- Seals a plastic cover to the flat, machined left side of a robot's forearm against dust and splash.
- Datum: wrist axis, x backward along the forearm, y across.
- Cover edge: a belt round circles on y = 0, R37 at x = 0, R43 at x = 119, R36 at x = 157.
- Eight of the cover's round feet, Ø5.4, stand on this face and hold the gap at 1.35 mm: x = 167, y = ±28; x = 127, y = ±35; x = 76, y = ±34.5; x = 46, y = ±10.
- Each foot has a screw through it, so water must not creep in there.
- A steel flange, Ø66, stands 3 mm proud of the face round the wrist axis.
- The cover comes off for service, and the seal should stay in one piece. 400 needed a year.

A light plastic cover can press only gently, so the seal is soft closed-cell foam. It is 2 mm thick and squeezed by a third, to the 1.35 mm that the feet allow.

The band is 3.2 mm wide. At the wrist its inner edge is then at R33.8, 0.8 mm clear of the steel flange.

Each foot gets a 5.6 mm hole in an eye 12 mm across. The two feet at x = 46 stand far inside the band, where loose rings would get lost. Every eye therefore runs outward as a strip until it joins the band, and the whole seal is one piece. It is the same on both sides of its centre line, so it fits either way up. A steel-rule die cuts outline, opening and holes in one stroke.

CAD program (build123d, mm):

```python
"""Left forearm gasket, flat on z = 0. Here x runs forward from the elbow's axis, J3, and the wrist axis is at x = 365."""

import math
from build123d import *

FOREARM_LENGTH = 365  # J3 to the wrist centre, along J4
LEFT, RIGHT = -1, 1
BASE = Location()
GASKET = 2
GASKET_WIDTH = 3
WELL_FOOT = 5.4  # stands through the gasket on the casting, and so sets the squeeze
FOREARM_HALF = 44
FOREARM_COVER_RIM = [(208, 0, 36), (246, 0, 43), (FOREARM_LENGTH, 0, 37), (246, 0, 43)]
FOREARM_SCREWS = [(198, 28), (238, 35), (289, 34.5)]
WRIST_SCREWS = [(319, 10)]  # two more on the left


def rim(circles, inset=0.0, z=0.0):
    """The outline that runs anticlockwise round circles (x, y, r) like a belt; it is hollow where r is negative."""
    wheels, runs = [(Vector(x, y, z), r - inset) for x, y, r in circles], []
    for (a, r), (b, s) in zip(wheels, wheels[1:] + wheels[:1]):
        turn = math.atan2((b - a).Y, (b - a).X) - math.acos((r - s) / (b - a).length)
        out = Vector(math.cos(turn), math.sin(turn))
        runs.append((a + out * r, b + out * s))
    return Wire([edge for (p, q), (after, _) in zip(runs, runs[1:] + runs[:1])
                 for edge in (Edge.make_line(p, q), Edge.make_tangent_arc(q, q - p, after))])


WAYS = {"+X": ((1, 0, 0), (0, 1, 0)), "-X": ((-1, 0, 0), (0, 1, 0)), "+Y": ((0, 1, 0), (1, 0, 0)),
        "-Y": ((0, -1, 0), (1, 0, 0)), "+Z": ((0, 0, 1), (1, 0, 0)), "-Z": ((0, 0, -1), (1, 0, 0))}
OUT = {LEFT: "-Z", RIGHT: "+Z"}


def at(x, y, z, up="+Z"):
    """A place whose z points along up."""
    z_dir, x_dir = WAYS[up] if up in WAYS else (up, (0, 0, 1))
    return Location(Plane((x, y, z), x_dir=x_dir, z_dir=z_dir))


def forearm_screws(side, spots=FOREARM_SCREWS):
    return [at(x, way * y, side * FOREARM_HALF, OUT[side]) for x, y in spots for way in (1, -1)]


def side_screws(side):
    return forearm_screws(RIGHT, FOREARM_SCREWS + WRIST_SCREWS * (side == LEFT))


def gasket(outline, opening, screws=(), hole=WELL_FOOT + 0.2, reach=0, thick=GASKET):
    """A band between two faces, with an eye at each screw (x, y) that may reach out along y to the band."""
    with BuildPart() as piece:
        with BuildSketch():
            add(outline)
            add(opening, mode=Mode.SUBTRACT)
            if screws:
                eye = hole + 2 * GASKET_WIDTH + 0.4
                with Locations(*((x, y + math.copysign(reach / 2, y)) for x, y in screws)):
                    SlotOverall(eye + reach, eye, rotation=90) if reach else Circle(eye / 2)
                add(outline, mode=Mode.INTERSECT)
                with Locations(*screws):
                    Circle(hole / 2, mode=Mode.SUBTRACT)
        extrude(amount=thick)
    return piece.part


def flat_spots(places, frame=BASE):
    return [tuple((frame.inverse() * place).position)[:2] for place in places]


side = LEFT

result = gasket(Face(rim(FOREARM_COVER_RIM)), Face(rim(FOREARM_COVER_RIM, GASKET_WIDTH + 0.2)), flat_spots(side_screws(side)), reach=32)
```
